- Servo reduction wheel, giving 4:1 from a 10-tooth pinion.
- Datum: thrust face below the gear, z up.
- Driving pinion: hardened steel, 7.5 mm away, module 0.3, 20 degrees, shift +0.65, Ø3.93, teeth from z -1.5 to 1.5 with the last 0.5 mm chamfered.
- The wheel is fixed to a coaxial hardened pinion of 11 teeth, module 0.3, shift +0.45. Below a shoulder at z 1.08 its teeth are ground down to Ø3.615.
- Another wheel turns below z -1.5. A Ø5 pinion turns above z 1.58, on the driving pinion's axis, and overlaps this wheel in plan.
- Load when the servo gives its full 1.27 N m: 21 N at the teeth, friction included, or 0.126 N m.
- Backlash 0.04 mm, of which the pinion gives 0.005.
- Greased, in a sealed case; 50,000 a year.

Forty teeth at module 0.3 give the 4:1 and an outside diameter of 12.21 mm. The wheel is 0.9 mm thick and butts against the shoulder, which leaves 0.5 mm under the pinion that passes over it.

At stall the flanks see about 1470 MPa by estimate. That calls for hard steel: stainless 420, hobbed and then hardened to 52 HRC, whose flanks yield at about 2450 MPa.

A hard ring can crack if it is forced on too tightly, so the torque doesn't depend on grip. The bore is broached with eleven grooves that take the pinion's own teeth, from 3.05 to 3.6 mm across. Their flanks fit size for size and carry 76 N between them, about 28 MPa. Only the ground tips are tight, by 0.015 mm, to hold the wheel in place.

The model, in CadQuery:

```python
"""Second wheel. Origin: the middle of its lower face, 0.18 mm above the thrust face that the brief measures from."""

import math
import cadquery as cq


class Mesh:
    def __init__(self, module, pinion, wheel, angle, shift, tip_cut, backlash):
        self.module, self.pinion, self.wheel, self.angle = module, pinion, wheel, angle
        self.shift, self.tip_cut, self.backlash = shift, tip_cut, backlash


MESH_2 = Mesh(0.3, 10, 40, 20, 0.65, 0.1, 0.04)
MESH_3 = Mesh(0.3, 11, 39, 20, 0.45, 0, 0.035)
PINION_BACKLASH = 0.005  # off each pinion's teeth, whose tips are narrow; the rest of a mesh's backlash comes off its wheel
WHEEL_2_T = 0.9
WHEEL_2_BORE = 3.6
WHEEL_2_PILOT = 3.05
EDGE_BREAK = 0.1


def shift_of(mesh, teeth):
    return mesh.shift if teeth == mesh.pinion else -mesh.shift


def backlash_of(mesh, teeth):
    return PINION_BACKLASH if teeth == mesh.pinion else round(mesh.backlash - PINION_BACKLASH, 3)


def tip_diameter(mesh, teeth):
    return mesh.module * (teeth + 2 + 2 * shift_of(mesh, teeth) - 2 * mesh.tip_cut * (teeth == mesh.pinion))


def teeth_plan(mesh, teeth):
    """Involute teeth of a mesh's pinion or wheel, the first one on +x."""
    module, shift = mesh.module, shift_of(mesh, teeth)
    pressure, pitch_r = math.radians(mesh.angle), module * teeth / 2
    base_r, root_r = pitch_r * math.cos(pressure), pitch_r + module * (shift - 1.25)
    tip_r = tip_diameter(mesh, teeth) / 2
    thickness = module * (math.pi / 2 + 2 * shift * math.tan(pressure)) - backlash_of(mesh, teeth)
    involute = lambda a: math.tan(a) - a
    half = lambda r: thickness / (2 * pitch_r) + involute(pressure) - involute(math.acos(min(base_r / r, 1)))
    point = lambda r, a: (r * math.cos(a), r * math.sin(a))
    radii, step = [root_r + (tip_r - root_r) * k / 5 for k in range(6)], 2 * math.pi / teeth
    plan = cq.Workplane("XY").moveTo(*point(root_r, -half(root_r)))
    for middle in (k * step for k in range(teeth)):
        rising = [point(r, middle - half(r)) for r in radii]
        falling = [point(r, middle + half(r)) for r in reversed(radii)]
        plan = (
            plan.spline(rising[1:], includeCurrent=True)
            .threePointArc(point(tip_r, middle), falling[0])
            .spline(falling[1:], includeCurrent=True)
            .threePointArc(point(root_r, middle + step / 2), point(root_r, middle + step - half(root_r)))
        )
    return plan.close()


def splined_bore(mesh, bore, pilot, length):
    """A wheel's bore with grooves for the stub of that mesh's pinion: tight on its ground tips, size for size on the flanks, which drive."""
    return (
        teeth_plan(mesh, mesh.pinion)
        .extrude(length)
        .intersect(cq.Workplane("XY").circle(bore / 2).extrude(length))
        .union(cq.Workplane("XY").circle(pilot / 2).extrude(length))
    )


mesh = MESH_2
thickness = WHEEL_2_T
pilot = WHEEL_2_PILOT
grooves = splined_bore(MESH_3, WHEEL_2_BORE, pilot, thickness)

edge_break = cq.Workplane(
    obj=cq.Solid.makeCone(
        pilot / 2 - EDGE_BREAK,
        pilot / 2 + EDGE_BREAK,
        2 * EDGE_BREAK,
        pnt=cq.Vector(0, 0, thickness - 2 * EDGE_BREAK),
    )
)

result = teeth_plan(mesh, mesh.wheel).extrude(thickness).cut(grooves).cut(edge_break)
```
